A dome robot sits on a walking frame and drives it with its tyres; this piece joins the two. The origin is the dome's centre: x rearward, z up, mm.

- Robot: 28 g, radius 16.75. The base tapers 2.5° to z −14.6, with squarer rear corners. A 2 mm ball foot is at x −12, down to z −16.25.
- Tyres: 11 diameter, axis (2.7, −10.8), |y| 10.5 to 12.6. They roll on 35.5 wheels about (10.1, −32.7), |y| 7.9 to 13.9.
- Each tyre drives with 0.22 N and needs at least 0.3 N on its wheel.
- Sensors look out at ±26° and ±151° from the rear, 4.9 wide, z −7.9 to 2.3.
- Rail: top face through (9.1, −18.3), rising 4° rearward; 6.6 wide, 1.1 thick. Measured along it from that point: it narrows to 3.4 over lengths of 6.4 centred at −13.4 and 4.6; catch edge at 21.4. From −10.2 to −4.6 it is 7.9 wide, a stop for what slides forward. Ahead of −19 and behind 17.5 it curves down, at a radius of 19.5 on top.
- Robot and cradle come off by hand.
- 30,000 a year.

The robot's weight gives each tyre 0.14 N at most, so something must press it down and still let it lift out. A spring moulded into the cup does that without another part. Acetal suits it, since it springs well and slides easily.

The finger stands behind the cup and reaches over the dome, bearing 58° above its equator. Its 1.3 N has a downward share of 1.3 × sin 58° = 1.1 N. It is 2.3 mm thick at the root and 1.5 mm above, which keeps the bending stress near 6 MPa while docked. The tip is ramped both ways.

The cup has 1.3 mm walls that clear the robot by 0.3 mm, with a funnel inside the rim. Three ribs place the robot, with 0.02 mm of play in front and 0.15 mm behind. The ball foot's socket ends 0.7 mm below the robot's base, so the tyres carry the load. Wells open the floor where the tyres meet the wheels, and the rim is cut down for the sensors.

Below, two pairs of lips hook under the rail, and a springy tail with two teeth catches behind them. The front pair reaches 3.3 mm past the point where the rail starts to curve down, and with square edges its lips would run nearly 0.2 mm into the rail's underside. So their upper front edges are bevelled, 0.35 mm deep at the front and running out over 1.5 mm, which leaves at least 0.15 mm of play.

The part in CadQuery (millimetres):

```python
"""Cradle."""

import math
import cadquery as cq

REAR_PIVOT = (33, -0.4)  # a point of the frame, x and z from the wheels' axis; the rail's rear curve is measured from it
GAP = 0.1  # a small clearance
WHEEL_D = 35.5
WEB_Y = 11.5
RIM_OUT = 2.4
FLANGE_T = 1.1
SPINE_TOP = 14.4
ARCH_TOP = (19.5, -3.3, 15.5)  # the curve at the rail's end: radius, foot (not used here), and how far ahead of REAR_PIVOT it begins
RAIL_HALF = 3.3
LATCH_X, LATCH_L, LATCH_DEEP = 21.4, 3.2, 0.8  # the rear edge of the notches that the cradle's tail drops into
DRAFT, LEAST_DRAFT = 1, 0.6
DOCK_AT, DOCK_PITCH = (-7.8, 0, 33.3), 4
BODY_D, BODY_H = 33.5, 33
DOME_R = BODY_D / 2
GROUND_Z = DOME_R - BODY_H
SEAM_Z = -0.5
BASE_DRAFT = 2.5
SKID_X, SKID_D = -12, 2
EYE_ANGLES = (151, 209, 26, -26)
DECK_R = 14
CUP_TOP, CUP_BOTTOM = -3, -17.3
CUP_PLAY, CUP_WALL, CUP_EDGE_R, CUP_CORNER = 0.2, 1.3, 5.5, 2.8
CUP_R = DOME_R + CUP_PLAY + CUP_WALL
NOTCH_W, NOTCH_Z = 6.4, -8.7
FRONT_SLOT_Z, FRONT_SLOT = -14.5, (7, 1.8)
CUP_LEAD, CUP_LEAD_ANGLE = 0.7, 40  # a funnel inside the rim
SOCKET_D, SOCKET_TOP, SOCKET_LEAD = 4.6, -15.3, 0.3  # the skid's socket and three ribs keep the robot upright and leave it free to sink
GUIDES = ((180, -4.3, 0.02, 3), (21, -10, 0.15, 1.2), (-21, -10, 0.15, 1.2))  # each rib's angle, top, play and width
TYRE_WELL_X, TYRE_WELL_Y, TYRE_WELL_Z, TYRE_WELL_R = -6.5, 7.2, -15.8, 14.9
KEEL_HALF, KEEL_FROM, KEEL_ROOF, KEEL_H = 4.8, -14.3, -18.4, 2.3
LIPS, LIP_L, LIP_HALF, LIP_T, LIP_PLAY = (-13.1, 4.75), 5.4, 2, 1.3, 0.15  # where each pair begins
LIP_BEVEL = (1.5, 0.35)  # length and depth, on the front pair only: the rail already curves down there
RIB_T, RIB_DEEP, RIB_TO = 1.1, 2.2, 18
RESTS, REST_T = (-6.5, 3.8), 1.2  # cross ribs that stand on the rail
TAIL_TO, TAIL_TOP, TAIL_T, TAIL_ROOT_T, TAIL_PAD = 36, -14.8, 1.2, 2.4, (4.5, 2)
REAR_EYE_Y, REAR_EYE_Z = 9.4, -7.6  # the wall is cut down for the rear sensors
FINGER_W, FINGER_X, FINGER_CROWN, FINGER_CURL = 6.8, 19.8, 9.4, 3.2
FINGER_T, FINGER_ROOT_T, FINGER_FOOT, FINGER_FLARE = 1.5, 2.3, -12.6, 2
ARM_SLOPE, ARM_L, ARM_W, ARM_NECK = 11, 8.8, 3.2, (14.5, 17.5)  # it narrows between these x
SKI_R, SKI_ANGLE, SKI_L = 3, 55, 1.2  # it rides over the robot's seam and charging window
FINGER_FRONT = FINGER_X - FINGER_T + (FINGER_CROWN - TAIL_TOP) * math.tan(math.radians(LEAST_DRAFT))
FINGER_BACK = FINGER_FRONT + FINGER_ROOT_T
BASE = (True, True, False)
SIDES = (-1, 1)  # left, right


def slope(degrees):
    return math.tan(math.radians(degrees))


def polar(start, length, degrees):
    a = math.radians(degrees)
    return start[0] + length * math.cos(a), start[1] + length * math.sin(a)


def side_plane(y=0):
    """Workplane with the cradle's x and z; its normal is -y."""
    return cq.Workplane("XZ", origin=(0, y, 0))


def radial(angle, r, z):
    """Workplane that faces outward from the dome robot's axis; its y is up."""
    a = math.radians(angle)
    return cq.Workplane(cq.Plane((r * math.cos(a), r * math.sin(a), z), (-math.sin(a), math.cos(a), 0), (math.cos(a), math.sin(a), 0)))


def cup_plan(r, z):
    """Round in front, squarer behind, where the wheel housings keep the robot from turning."""
    return (
        cq.Workplane("XY", origin=(0, 0, z))
        .moveTo(0, r)
        .threePointArc((-r, 0), (0, -r))
        .lineTo(CUP_CORNER, -r)
        .radiusArc((r, -CUP_CORNER), CUP_CORNER - r)
        .lineTo(r, CUP_CORNER)
        .radiusArc((CUP_CORNER, r), CUP_CORNER - r)
        .close()
    )


def cup_block(r, depth, angle):
    """Hangs from the cup's rim and narrows downward."""
    plans = [cup_plan(r, CUP_TOP), cup_plan(r - depth * slope(angle), CUP_TOP - depth)]
    return cq.Workplane(obj=cq.Solid.makeLoft([plan.val() for plan in plans], True))


def cup(r, bottom, edge):
    return cup_block(r, CUP_TOP - bottom, BASE_DRAFT).faces("<Z").edges().fillet(edge)


def on_frame(x, z):
    """A point of the frame's middle plane, as x and z of the cradle."""
    a = math.radians(DOCK_PITCH)
    dx, dz = x - DOCK_AT[0], z - DOCK_AT[2]
    return dx * math.cos(a) - dz * math.sin(a), dx * math.sin(a) + dz * math.cos(a)


def rail_z(x, level=SPINE_TOP):
    """How high a level of the frame lies at the cradle's x."""
    x0, z0 = on_frame(0, level)
    return z0 + (x - x0) * slope(DOCK_PITCH)


def cheek_section(x, side):
    """One cheek with its lip, and the window over the lip through which the mould forms it."""
    top, inner, lean = rail_z(x, SPINE_TOP - FLANGE_T) - LIP_PLAY, RAIL_HALF + 2 * GAP, slope(DRAFT)
    high = TAIL_TOP - 0.4 - top
    cheek = [(LIP_HALF, -LIP_T), (KEEL_HALF - 0.15, -LIP_T), (KEEL_HALF - 0.15 + high * lean, high), (inner + high * lean, high), (inner, 0), (LIP_HALF, 0)]
    window = [(inner, 0), (inner + 2 * high * lean, 2 * high), (LIP_HALF - 2 * high * lean, 2 * high), (LIP_HALF, 0)]
    return [[(side * y, top + z) for y, z in points] for points in (cheek, window)]


def keel_ribs():
    """Two ribs from the front cheeks to the tail carry the finger's root."""
    start, step = LIPS[0] + LIP_L - 0.5, LIPS[1] + 0.5
    top, deep = TAIL_TOP - TAIL_T, rail_z(RIB_TO) - RIB_DEEP
    outer, lean = KEEL_HALF - GAP, (top - deep) * slope(DRAFT)
    ribs = side_plane().polyline([
        (start, rail_z(start) + 2 * GAP), (step, rail_z(step) + 2 * GAP), (step, deep), (RIB_TO, deep),
        (FINGER_BACK - 0.3, TAIL_TOP - TAIL_ROOT_T), (FINGER_BACK - 0.3, top), (start, top),
    ]).close().extrude(KEEL_HALF, both=True)
    section = cq.Workplane("YZ")
    for side in SIDES:
        points = [(outer - RIB_T, top), (outer, top), (outer - lean, deep), (outer - RIB_T + lean, deep)]
        section = section.polyline([(side * y, z) for y, z in points]).close()
    return ribs.intersect(section.extrude(TAIL_TO, both=True))


def finger_line(inset):
    """Points of the finger's curl, arm and ski, so far under its back."""
    upright = 90 - ARM_SLOPE
    curl = [polar((FINGER_X - FINGER_CURL, FINGER_CROWN), FINGER_CURL - inset, a) for a in (0, upright / 2, upright)]
    arm = polar(curl[2], ARM_L, 180 - ARM_SLOPE)
    heel_r = SKI_R - FINGER_T + inset
    centre = polar(arm, heel_r, upright)
    heel = [polar(centre, heel_r, 270 - a) for a in ((ARM_SLOPE + SKI_ANGLE) / 2, SKI_ANGLE)]
    return [*curl, arm, *heel, polar(heel[1], SKI_L, 180 - SKI_ANGLE)]


def finger():
    """It stands on the tail, thins towards its curl, and reaches forward over the dome. Drawn unbent, its tip lies 1.7 inside the docked dome."""
    foot, neck = TAIL_TOP - 0.5, ARM_W / 2 + (FINGER_CROWN + FINGER_CURL - TAIL_TOP) * slope(LEAST_DRAFT)
    back, under = finger_line(0), finger_line(FINGER_T)
    middle = ((back[6][0] + under[6][0]) / 2, (back[6][1] + under[6][1]) / 2)
    leaf = (
        side_plane()
        .moveTo(*back[0])
        .threePointArc(back[1], back[2])
        .lineTo(*back[3])
        .threePointArc(back[4], back[5])
        .lineTo(*back[6])
        .threePointArc(polar(middle, FINGER_T / 2, 180 - SKI_ANGLE), under[6])
        .lineTo(*under[5])
        .threePointArc(under[4], under[3])
        .lineTo(*under[2])
        .threePointArc(under[1], under[0])
        .lineTo(FINGER_FRONT + 0.5 * slope(LEAST_DRAFT), foot)
        .lineTo(FINGER_BACK, foot)
        .close()
        .extrude(FINGER_W, both=True)
    )
    half = [(0, neck), (ARM_NECK[0], neck), (ARM_NECK[1], FINGER_W / 2), (TAIL_TO, FINGER_W / 2)]
    outline = (
        cq.Workplane("XY", origin=(0, 0, CUP_BOTTOM))
        .polyline([(x, -y) for x, y in half] + half[::-1])
        .close()
        .extrude(DOME_R - CUP_BOTTOM + 1, taper=LEAST_DRAFT)
    )
    wide, low, high = KEEL_HALF - 0.2, FINGER_FOOT - 0.5, FINGER_FOOT + FINGER_FLARE
    narrow = wide - (high - low) / slope(60)
    flare = (  # it flares into its foot
        cq.Workplane("YZ")
        .polyline([(-wide, low), (wide, low), (narrow, high), (-narrow, high)])
        .close()
        .extrude(TAIL_TO)
    )
    return leaf.intersect(outline.union(flare))


def finger_window(start=LIPS[1] + GAP):
    """Through the floor and the rear wall; the mould's post rises in it and forms the finger's face and underside."""
    foot = CUP_BOTTOM - 0.5
    length = FINGER_FRONT + (TAIL_TOP - foot) * slope(LEAST_DRAFT) - start
    return (
        cq.Workplane("XY", origin=(start + length / 2, 0, foot))
        .rect(length, FINGER_W + 2.5 * GAP)
        .extrude(DOME_R - foot, taper=LEAST_DRAFT)
    )


def buttress():
    """Ties the finger's foot and the tail to the cup's wall, on both sides of the window."""
    root = CUP_R - CUP_EDGE_R
    wide = KEEL_HALF + (REAR_EYE_Z - TAIL_TOP) * slope(DRAFT)
    block = (
        cq.Workplane("YZ")
        .polyline([(-KEEL_HALF, TAIL_TOP), (KEEL_HALF, TAIL_TOP), (wide, REAR_EYE_Z), (-wide, REAR_EYE_Z)])
        .close()
        .extrude(TAIL_TO)
    )
    profile = side_plane().polyline([
        (root, TAIL_TOP), (FINGER_BACK + 0.6, TAIL_TOP), (FINGER_BACK + 0.1, FINGER_FOOT),
        (CUP_R, FINGER_FOOT), (CUP_R - 0.15, REAR_EYE_Z), (root, REAR_EYE_Z),
    ]).close().extrude(KEEL_HALF + 1, both=True)
    return block.intersect(profile)


def rear_notch():
    top = CUP_TOP + 1
    wide = REAR_EYE_Y + (top - REAR_EYE_Z) * slope(BASE_DRAFT)
    return (
        cq.Workplane("YZ", origin=(CUP_R / 2, 0, 0))
        .polyline([(-REAR_EYE_Y, REAR_EYE_Z), (REAR_EYE_Y, REAR_EYE_Z), (wide, top), (-wide, top)])
        .close()
        .extrude(CUP_R)
        .edges("|X")
        .edges("<Z")
        .fillet(1)
    )


def guide_rib(angle, top, play, width):
    """Its top edge is all that the robot's tapered base touches."""
    face = DOME_R - (SEAM_Z - top) * slope(BASE_DRAFT) + play
    low = FRONT_SLOT_Z + FRONT_SLOT[1] if angle == 180 else CUP_BOTTOM
    return (
        side_plane()
        .polyline([
            (face - (top - low) * slope(LEAST_DRAFT), low), (CUP_R + 1, low),
            (CUP_R + 1, top + (CUP_R + 1 - face) / slope(CUP_LEAD_ANGLE)), (face, top),
        ])
        .close()
        .extrude(width / 2, both=True)
        .rotate((0, 0, 0), (0, 0, 1), angle)
        .intersect(cup(CUP_R - CUP_WALL / 2, CUP_BOTTOM + 0.5, CUP_EDGE_R - CUP_WALL / 2))
    )


def rim_funnel():
    return cup_block(CUP_R - CUP_WALL + CUP_LEAD, 2 * CUP_LEAD / slope(CUP_LEAD_ANGLE), CUP_LEAD_ANGLE)


def eye_notch(angle):
    half, high = NOTCH_W / 2, CUP_TOP - NOTCH_Z
    return (
        radial(angle, DECK_R, NOTCH_Z)
        .moveTo(0, 0)
        .radiusArc((half - 0.1, half - 0.3), 0.1 - half)
        .lineTo(half, high - 1.2)
        .radiusArc((half + 1.1, high), 1.3)
        .lineTo(half + 1.1, high + 1)
        .lineTo(-half - 1.1, high + 1)
        .lineTo(-half - 1.1, high)
        .radiusArc((-half, high - 1.2), 1.3)
        .lineTo(0.1 - half, half - 0.3)
        .radiusArc((0, 0), 0.1 - half)
        .close()
        .extrude(CUP_R - DECK_R + 1)
    )


def front_slot(length=6):
    """A drafted window with round corners, outward from its plane."""
    (width, height), corner, grow = FRONT_SLOT, 0.3, length * slope(DRAFT)
    near = cq.Sketch().rect(width, height).vertices().fillet(corner)
    far = cq.Sketch().rect(width + 2 * grow, height + 2 * grow).vertices().fillet(corner + grow)
    return (
        radial(180, SOCKET_D / 2 + GAP - SKID_X, FRONT_SLOT_Z)
        .placeSketch(near, far.moved(cq.Location(cq.Vector(0, 0, length))))
        .loft(ruled=True)
    )


cradle = cup(CUP_R, CUP_BOTTOM, CUP_EDGE_R)
root, under, pad = CUP_R - CUP_EDGE_R, TAIL_TOP - TAIL_T, TAIL_TOP - TAIL_PAD[1]
tail = side_plane().polyline([  # tail: a spring arm with a thumb pad
    (root, TAIL_TOP - TAIL_ROOT_T), (FINGER_BACK, TAIL_TOP - TAIL_ROOT_T), (FINGER_BACK + 1, under - 0.2),
    (TAIL_TO - TAIL_PAD[0], under), (TAIL_TO - TAIL_PAD[0] + 0.3, pad), (TAIL_TO - 0.2, pad),
    (TAIL_TO, TAIL_TOP), (root, TAIL_TOP),
]).close().extrude(KEEL_HALF, both=True)
cradle = cradle.union(tail).union(buttress())

radius, _, crown = ARCH_TOP
edge = SPINE_TOP - radius + math.sqrt(radius**2 - (LATCH_X - REAR_PIVOT[0] + crown) ** 2)
latch, foot = on_frame(LATCH_X - 2 * GAP, edge - LATCH_DEEP)
for side in SIDES:  # its two teeth keep the cradle on the rail
    tooth = side_plane(side * (KEEL_HALF + LIP_HALF) / 2).polyline([
        (latch - LATCH_L + 0.5, under), (latch - LATCH_L + 0.6, foot + 1.1),
        (latch - 0.9, foot), (latch, foot), (latch + 0.05, under),
    ]).close().extrude((KEEL_HALF - LIP_HALF) / 2, both=True)
    cradle = cradle.union(tooth)

for x in LIPS:  # two pairs of cheeks hook under the rail
    for side in SIDES:
        cheek = cheek_section(x, side)[0]
        cradle = cradle.union(cq.Workplane("YZ", origin=(x, 0, 0)).polyline(cheek).close().extrude(LIP_L))

bar = cq.Workplane("XY", origin=((KEEL_FROM + LIPS[0]) / 2 + 0.1, 0, KEEL_ROOF)).box(  # the bar across the front pair
    LIPS[0] - KEEL_FROM + 0.2, 2 * KEEL_HALF, KEEL_H, centered=BASE
)
cradle = cradle.union(bar).union(keel_ribs())
for x in RESTS:
    low = rail_z(x + REST_T / 2)
    cradle = cradle.union(cq.Workplane("XY", origin=(x, 0, low)).box(REST_T, 2 * RAIL_HALF, CUP_BOTTOM + 0.5 - low, centered=BASE))

cradle = cradle.cut(cup(CUP_R - CUP_WALL, GROUND_Z, CUP_EDGE_R - CUP_WALL))
for guide in GUIDES:
    cradle = cradle.union(guide_rib(*guide))
cradle = cradle.cut(rim_funnel())

socket = cq.Workplane("XY", origin=(SKID_X, 0, CUP_BOTTOM + 0.3)).circle(SOCKET_D / 2).extrude(SOCKET_TOP - CUP_BOTTOM - 0.3)
cradle = (
    cradle.union(socket)
    .copyWorkplane(cq.Workplane("XY", origin=(SKID_X, 0, SOCKET_TOP)))
    .cskHole(SKID_D + 2 * GAP, SKID_D + 2 * GAP + 2 * SOCKET_LEAD, 120, depth=SOCKET_TOP - KEEL_ROOF + GAP)
)

for x in LIPS:
    for side in SIDES:
        window = cheek_section(x, side)[1]
        cradle = cradle.cut(cq.Workplane("YZ", origin=(x, 0, 0)).polyline(window).close().extrude(LIP_L))
for angle in EYE_ANGLES[:2]:
    cradle = cradle.cut(eye_notch(angle))

front, top = LIPS[0], rail_z(LIPS[0], SPINE_TOP - FLANGE_T) - LIP_PLAY
bevel = (  # the bevel on the front lips, under the rail's curve
    side_plane()
    .polyline([(front, top - LIP_BEVEL[1]), (front + LIP_BEVEL[0], top), (front, top)])
    .close()
    .extrude(RAIL_HALF + 2 * GAP, both=True)
)
cradle = cradle.cut(bevel).cut(rear_notch()).cut(finger_window()).union(finger())

well_foot = CUP_BOTTOM - 1
wells = (  # wells where the tyres meet the crank wheels
    cup_plan(TYRE_WELL_R, well_foot)
    .extrude(CUP_EDGE_R)
    .cut(cq.Workplane("XY", origin=(TYRE_WELL_X - CUP_R, 0, well_foot)).box(2 * CUP_R, 2 * CUP_R, CUP_EDGE_R, centered=BASE))
    .cut(cq.Workplane("XY", origin=(0, 0, well_foot)).box(2 * CUP_R, 2 * TYRE_WELL_Y, CUP_EDGE_R, centered=BASE))
)
cradle = cradle.cut(wells)
axle = on_frame(0, 0)  # the crank axle
for side in SIDES:
    floor = cq.Workplane("XY", origin=(TYRE_WELL_X + CUP_R, side * (TYRE_WELL_Y + CUP_R / 2), TYRE_WELL_Z - 2)).box(
        2 * CUP_R, CUP_R, 2, centered=BASE
    )
    wheel = (
        side_plane(side * TYRE_WELL_Y)
        .moveTo(*axle)
        .circle(WHEEL_D / 2 + 0.5)
        .extrude(-side * (WEB_Y + RIM_OUT + 0.6 - TYRE_WELL_Y))
    )
    cradle = cradle.cut(floor).cut(wheel)
cradle = cradle.cut(front_slot())

result = cradle
```
